Two valve bodies of a compressed-air unit stand side by side, their end faces 10 mm apart. Please design the piece between them, which carries the air across. The datum is the centre of the air passage.

Each end face is 30 mm square, with a port mouth 21.5 mm wide and four locating holes, 4 mm wide and at least 10 mm deep, at ±11.35 mm across and up. A 22 x 2 mm O-ring seals each side. The passage needs 80 mm² or more.

In front and behind, an M4x10 screw at the datum's height pulls a jaw toward the piece with 1,500 N. Its head seats 22 mm from the datum. The jaw has a recess 11 mm square, whose floor lies 19.4 mm out. Together the jaws press the bodies inward with 2,760 N.

Pressure is 1.0 MPa, proof 1.5 MPa, indoors at 5 to 50 °C. We need 100,000 a year.

The piece carries air, holds two seals and gives both screws a thread. I die-cast it in aluminium A380, so that grooves, pegs and bosses come out of the die and only the M4 holes are drilled and tapped. Each screw grips 6.5 mm of thread: 1,500 N / (π × 4 × 6.5 mm) = 18 MPa, all the time. Plastic would creep under that and loosen the joint.

The bore is 13 mm at the middle, 133 mm², and flares to 18.6 mm at the faces. At 18.6 mm right through it would break into the screw holes, whose points end 8 mm from the centre. The waist leaves 1.5 mm there, and the flare lets both die halves release.

Grooves 1.5 mm deep squeeze the 2 mm O-rings by 25%. The bosses end 18.5 mm out, 0.9 mm short of the recess floor, so the jaws can't bottom on them. Two 3.7 mm pegs on each face locate the bodies.

The part in FreeCAD (millimetres):

```python
"""Spacer. The origin is the centre of the air passage, which runs along Z; the screws lie along X, and Y is up."""

import math

import FreeCAD as App
import Part
from FreeCAD import Vector

BLOCK = 30
SPACER_T = 10
CORNER, CORNER_D = 11.35, 4  # cored holes in the end faces, which also take the spacer's pegs
OUTLET_D = 13
SPACER_BOSS = 18.5

X, Z = Vector(1, 0, 0), Vector(0, 0, 1)


def slope(degrees):
    return math.tan(math.radians(degrees))


def rounded_rectangle(length, width, radius, z):
    """A wire centred on the Z axis at height z."""
    x, y = length / 2 - radius, width / 2 - radius
    arcs = [
        Part.makeCircle(radius, Vector(cx, cy, z), Z, angle, angle + 90)
        for cx, cy, angle in ((x, y, 0), (-x, y, 90), (-x, -y, 180), (x, -y, 270))
    ]
    edges = []
    for i, arc in enumerate(arcs):
        following = arcs[(i + 1) % 4]
        edges += [arc, Part.makeLine(arc.Vertexes[-1].Point, following.Vertexes[0].Point)]
    return Part.Wire(edges)


def drill(d, depth, origin, normal):
    """A drilled hole with its point, into the face at origin with this outward normal."""
    r = d / 2
    shank = Part.makeCylinder(r, depth + 1, origin + normal, normal * -1)
    point = Part.makeCone(r, 0, r / slope(59), origin - normal * depth, normal * -1)
    return shank.fuse(point)


def make_spacer_casting():
    plates = []
    for size in ((BLOCK - 0.6, BLOCK - 0.6), (2 * SPACER_BOSS, 10)):  # plate
        sections = [
            rounded_rectangle(size[0] - draft, size[1] - draft, 1.5 - draft / 2, z)
            for z, draft in ((-SPACER_T / 2, 0.3), (0, 0), (SPACER_T / 2, 0.3))
        ]
        plates.append(Part.makeLoft(sections, True, True))
    spacer = plates[0].fuse(plates[1]).removeSplitter()

    top = SPACER_T / 2
    for turn in (0, 180):  # bore and O-ring grooves
        bore = Part.makeCone(OUTLET_D / 2, 7, 3)
        mouth = Part.makeCone(7, 9.3, top - 3, Vector(0, 0, 3))
        groove = Part.makeCone(13.4, 13.5, top - 3.5, Vector(0, 0, 3.5)).cut(
            Part.makeCone(10.9, 10.8, top - 3.5, Vector(0, 0, 3.5))
        )
        for tool in (bore, mouth, groove):
            spacer = spacer.cut(tool.rotated(Vector(), X, turn))
        for corner in (-CORNER, CORNER):  # pegs
            r = (CORNER_D - 0.3) / 2
            peg = Part.makeCone(r, r - 2 * slope(5), 2, Vector(corner, corner, top))
            spacer = spacer.fuse(peg.rotated(Vector(), X, turn))
    return spacer


spacer = make_spacer_casting()
for way in (-1, 1):
    normal = Vector(way, 0, 0)
    boss = normal * SPACER_BOSS
    spacer = spacer.cut(drill(3.3, 9.5, boss, normal))
    spacer = spacer.cut(Part.makeCylinder(4 / 2, 8 + 1, boss + normal, normal * -1))

result = spacer.removeSplitter()
Part.show(result)
```
